- Job: by hand, set how far a heated sealing shoe stands from a tape's edge, to 0.1 over 6 of travel, and hold the setting.
- Datum: outer end face of the carrier's boss; distances run inwards.
- Carrier: bore of 6.0, 19.2 long. A fixed pin of 3 crosses beside the bore, 6 in, its centre 3.55 from the axis.
- Slide to be moved: thread M4 × 0.5, 7 long. Its outer face is 19.2 in at one end of travel and 25.2 at the other.
- Behind the slide, and moving with it, is a block at up to 200 °C. Its face is 30.2 in when the slide is right out.
- A wave washer, 6.4 × 12, sits on the boss and presses with 17 N at a height of 0.6.
- The boss has an index line on top.
- Two a machine, one on each side of the tape. The operator stands in front and looks down on both. The rear screw's knob points to the back, where a control box stands 48.7 outwards from the datum.
- 240 a year, turned by bare fingers.

This is a spindle that turns but doesn't travel, so the slide moves along its thread. It is turned from 303 bar in one chucking, and the graduation is engraved afterwards.

The tip is threaded M4 × 0.5 for 11 mm. It ends 30.0 mm in, 0.2 mm short of the hot block with the slide right out. With the slide right in, 4.8 mm of it is still engaged, the tip's 0.5 mm chamfer included.

The shank is 5.96 mm, for 0.04 mm of play in the bore. A groove 4 mm across and 3.1 mm wide takes the 3 mm pin, which holds the screw endways with 0.1 mm of float. The wave washer under the knob takes up that float, and its friction keeps the setting.

The knob is 14 mm across and 10 mm long. Ten lines on its rim divide the 0.5 mm pitch, so each is worth 0.05 mm, half the step asked for.

On the knob's end face the rear screw's lines couldn't be read: that face looks away from the operator, at the control box 38 mm behind it. So the ten lines are on the rim, 3 mm long from the knob's inner end, where they meet the boss's index line and show from above on both screws.

The part in OpenSCAD (millimetres):

```openscad
// Seam screw. Origin at its tip, z toward the knob; the boss's outer face, the brief's datum, lies at z = 30.
// Sizes ending in _Y run outwards from the middle of the shoe's seam, with the slide right out.
// A pin in the groove keeps it in the carrier, and a wave washer under the knob keeps its setting.

$fn = 96;

eps = 0.01;
ENGRAVE = 0.3;
PLAY = 0.04;  // comes off a shaft that slides or turns in a reamed hole
SEAM_W = 0.4;
SHOE_T = 3;
HEAT_BLOCK_T = 11;
HEAT_BLOCK_Y = SHOE_T - SEAM_W / 2;
HEAT_BLOCK_BACK = HEAT_BLOCK_Y + HEAT_BLOCK_T;
BOSS_Y = 44;
KEEPER_Y = 38;
KEEPER_GROOVE = [4, 3.1];  // diameter, length
SEAM_KNOB = [14, 10];  // diameter, length
WAVE_GAP = 0.6;
SEAM_DIVISIONS = 10;  // 0.05 a tick
TICK_L = 3;

SEAM_SCREW_Y = HEAT_BLOCK_BACK + 0.2;
SEAM_THREAD_D = 4;
SEAM_THREAD_L = 12;
SEAM_SHAFT_D = 6 - PLAY;
SEAM_SCREW_L = BOSS_Y + WAVE_GAP + SEAM_KNOB[1] - SEAM_SCREW_Y;
EDGE = 0.5;

function about(size, middle = 0) = [middle - size / 2, middle + size / 2];

groove = about(KEEPER_GROOVE[1], KEEPER_Y - SEAM_SCREW_Y);

// Revolves the screw's half profile about z, with both outer ends chamfered.
module turned() {
    thread_r = SEAM_THREAD_D / 2;
    shaft_r = SEAM_SHAFT_D / 2;
    groove_r = KEEPER_GROOVE[0] / 2;
    knob_r = SEAM_KNOB[0] / 2;
    knob_z = SEAM_SCREW_L - SEAM_KNOB[1];

    rotate_extrude()
        polygon([
            [0, 0],
            [thread_r - EDGE, 0],
            [thread_r, EDGE],
            [thread_r, SEAM_THREAD_L],
            [shaft_r, SEAM_THREAD_L],
            [shaft_r, groove[0]],
            [groove_r, groove[0]],
            [groove_r, groove[1]],
            [shaft_r, groove[1]],
            [shaft_r, knob_z],
            [knob_r, knob_z],
            [knob_r, SEAM_SCREW_L - EDGE],
            [knob_r - EDGE, SEAM_SCREW_L],
            [0, SEAM_SCREW_L]
        ]);
}

// V grooves in the knob's rim, from its inner end outward; they meet the boss's index line.
module ticks() {
    for (k = [0 : SEAM_DIVISIONS - 1])
        rotate([0, 0, 360 * k / SEAM_DIVISIONS - 90])
            translate([SEAM_KNOB[0] / 2, 0, SEAM_SCREW_L - SEAM_KNOB[1] - eps])
                linear_extrude(TICK_L + eps)
                    polygon([
                        [-ENGRAVE, 0],
                        [0, -ENGRAVE],
                        [eps, -ENGRAVE],
                        [eps, ENGRAVE],
                        [0, ENGRAVE]
                    ]);
}

difference() {
    turned();
    ticks();
}
```
